- Fixed foot of a hand-driven wafer lift. It joins neck and bellows vacuum-tight and holds guides and screw.
- Datum: the bellows' axis; x, y across.
- Below: a CF40 flange with a copper gasket and six 6.7 holes on 58.7, the first on +x. M6 x 25 screws come from below.
- Above: a welded steel bellows, 54 outside and 37 inside, with end diaphragms 0.13 thick. The joint must be tight for good.
- Two upright guide rods, 11.96 across, at (±20, 56), with M5 threads in their ends.
- The lift screw's lower bearing, 16 x 5, at (0, 76). Its inner ring, 10.6 outside, must be supported from below while the screw is pressed in.
- A millimetre scale is screwed on at the +x side, at y 77.
- Air pulls on the bellows with 165 N, and the screw takes this at y 76.
- 30 a year.

One plate holds bellows, rods and bearing in line. It is 304L, which welds well to a steel bellows and is hard enough for a CF knife edge. The outline, a 70 mm round with a 62 wide tongue, is milled.

The bellows' diaphragm is only 0.13 thick and would burn before a solid edge melted. A groove round the 37 bore leaves a lip of 0.35, which melts together with it.

The thickness of 26 is set at the rods: 10 for their seats, 11 under the screw heads and 5 to sink these. At most, the air's pull gives 165 x 76 = 12,500 N·mm. Across the bellows' axis, bore and threads leave 21 mm of width: 12,500 / (21 x 26² / 6) = 5 MPa.

The bearing's outer ring rests on a 1.5 mm shoulder. The 13 mm hole behind it lets an anvil reach the inner ring, so no press force goes through the balls.

The part in build123d (millimetres):

```python
"""Lift base."""

from math import cos, radians, sin, tan
from build123d import *

def polar(radius, angle):
    return (radius * cos(radians(angle)), radius * sin(radians(angle)))


def circle_of(diameter, count, start=0):
    return [polar(diameter / 2, start + k * 360 / count) for k in range(count)]


PITCH = {2.5: 0.45, 3: 0.5, 4: 0.7, 5: 0.8, 6: 1, 8: 1.25, 10: 1.5, 12: 1.75}
CORE = {2.5: 2.05, 3: 2.5, 4: 3.3, 5: 4.2, 6: 5, 8: 6.8, 10: 8.5, 12: 10.2}  # tapping drills
CLEAR = {2.5: 2.9, 3: 3.4, 4: 4.5, 5: 5.5, 6: 6.6, 8: 9}
CAP_HEAD = {2.5: (4.5, 2), 3: (5.5, 2.5), 4: (7, 3), 5: (8.5, 4), 6: (10, 5), 8: (13, 6)}  # ISO 4762: head, key
GROOVE = {1.5: (2, 1.15), 2.5: (3.3, 1.9), 3.53: (4.6, 2.7)}  # cord: width, depth; 24% squeeze to a metal stop
CORD = 3.53
SNUG = 0.01
LEAD_IN = 0.5  # chamfer where a bush, bearing or seal enters
CF_D = 70
CF_WALL = 48.3
CF_KNIFE = 41.9
CF_TIP, CF_FLOOR, CF_SLOPE, CF_SCREWS = 0.65, 1.2, 20, circle_of(58.7, 6)
LIFT_BASE_T = 26
BELLOWS_BORE = 37
LIFT_W = 62
LIFT_BACK = 90
GUIDES = [(-20, 56), (20, 56)]
GUIDE_D = 12
LEAD_AT = (0, 76)
RIM_NOTCHES, RIM_NOTCH = circle_of(CF_D, 6, 165)[:4], (5, 8)  # in the rim, from the top face down: across, high
PRESS_WAY = 13  # through the plate, so that an anvil reaches the inner ring of the screw's lower bearing
WELD_LIP = 0.35  # under three plies thick, so that it melts together with the bellows' end diaphragm
WELD_RELIEF = (BELLOWS_BORE + 2 * WELD_LIP + GROOVE[1.5][0] - 1.5, 1.5)  # the groove that leaves this lip
SCALE_Y = 77
CUT = Mode.SUBTRACT
CENTRE = [(0, 0)]
ON_BASE = (Align.CENTER, Align.CENTER, Align.MIN)
ALONG_X = Plane.YZ  # sketch x, y = y, z


def rod(d, z0, z1, at=CENTRE, on=Plane.XY, mode=Mode.ADD):
    with Locations(*[on.location * Pos(x, y, min(z0, z1)) for x, y in at]):
        Cylinder(d / 2, abs(z1 - z0), align=ON_BASE, mode=mode)


def bore(d, z0, z1, at=CENTRE, on=Plane.XY):
    rod(d, z0, z1, at, on, CUT)


def tapped(size, z0, z1, at=CENTRE, on=Plane.XY):
    """Blind threads from z0 to z1, with the core hole two pitches deeper."""
    bore(size, z0, z1, at, on)
    bore(CORE[size], z1, z1 + 2 * PITCH[size] * (1 if z1 > z0 else -1), at, on)


def lead_in(d, z, into, at=CENTRE):
    """The chamfer at the mouth of a seat."""
    for x, y in at:
        turned((0, z), (d + 2 * LEAD_IN, z), (d, z + into * LEAD_IN), (0, z + into * LEAD_IN), on=Plane((x, y, 0)), mode=CUT)


def counterbored(size, z0, z1, at=CENTRE, on=Plane.XY, deep=None):
    """Clearance holes for ISO 4762 screws whose heads are sunk from z0."""
    bore(CLEAR[size], z0, z1, at, on)
    bore(CAP_HEAD[size][0] + 1, z0, z0 + (deep or size) * (1 if z1 > z0 else -1), at, on)


def raised(sketch, z0, z1, on=Plane.XY, mode=Mode.ADD):
    extrude(sketch.moved(on.location * Pos(0, 0, min(z0, z1))), abs(z1 - z0), dir=on.z_dir, mode=mode)


def oblong(w, h, r=0, at=CENTRE):
    with BuildSketch() as sketch:
        with Locations(*at):
            RectangleRounded(w, h, r) if r else Rectangle(w, h)
    return sketch.sketch


def outline(*points):
    """A polygon; a third number rounds that corner."""
    with BuildSketch() as sketch:
        with BuildLine():
            Polyline(*[p[:2] for p in points], close=True)
        make_face()
        for x, y, r in (p for p in points if len(p) == 3):
            fillet(sketch.vertices().sort_by_distance((x, y, 0))[0], r)
    return sketch.sketch


def turned(*profile, on=Plane.XY, mode=Mode.ADD):
    """Revolves (diameter, height) points."""
    section = outline(*[(d / 2, *rest) for d, *rest in profile])
    revolve(section.moved(on.location * Plane.XZ.location).faces(), Axis(on.origin, on.z_dir), mode=mode)


def groove(seal, z, into, at=CENTRE, on=Plane.XY):
    """An O-ring's groove in the face at z: seal is (bore, cord), or (wide, high, corner) of its middle line."""
    width, depth = GROOVE[seal[1] if len(seal) == 2 else CORD]
    with BuildSketch() as sketch:
        with Locations(*at):
            for side, mode in ((width, Mode.ADD), (-width, CUT)):
                if len(seal) == 2:
                    Circle((sum(seal) + side) / 2, mode=mode)
                else:
                    RectangleRounded(seal[0] + side, seal[1] + side, seal[2] + side / 2, mode=mode)
    raised(sketch.sketch, z, z + into * depth, on, CUT)


def knife_edge(z, into):
    """The CF40 recess in the face at z."""
    root = CF_TIP + (CF_WALL - CF_KNIFE) / 2 * tan(radians(CF_SLOPE))
    turned((0, z), (CF_WALL, z), (CF_WALL, z + into * root), (CF_KNIFE, z + into * CF_TIP), (CF_KNIFE - 0.3, z + into * CF_FLOOR), (0, z + into * CF_FLOOR), mode=CUT)


def lift_plate(t):
    with BuildSketch() as plan:
        Circle(CF_D / 2)
        add(oblong(LIFT_W, LIFT_BACK, 2, [(0, LIFT_BACK / 2)]))
        fillet(plan.vertices().filter_by_position(Axis.Y, 5, CF_D / 2), 10)
    raised(plan.sketch, 0, t)
    bore(RIM_NOTCH[0], t, t - RIM_NOTCH[1], RIM_NOTCHES)


def scale_thread(z):
    tapped(3, LIFT_W / 2, LIFT_W / 2 - 6, [(SCALE_Y, z)], ALONG_X)


with BuildPart() as base:
    lift_plate(LIFT_BASE_T)
    bore(BELLOWS_BORE, 0, LIFT_BASE_T)
    groove(WELD_RELIEF, LIFT_BASE_T, -1)
    knife_edge(0, 1)
    tapped(6, 0, 13.5, CF_SCREWS)
    bore(GUIDE_D, LIFT_BASE_T, LIFT_BASE_T - 10, GUIDES)
    counterbored(5, 0, LIFT_BASE_T, GUIDES)
    bore(16 - SNUG, LIFT_BASE_T, LIFT_BASE_T - 5, [LEAD_AT])
    lead_in(16 - SNUG, LIFT_BASE_T, -1, [LEAD_AT])
    bore(PRESS_WAY, 0, LIFT_BASE_T, [LEAD_AT])
    scale_thread(LIFT_BASE_T / 2)

result = base.part
```
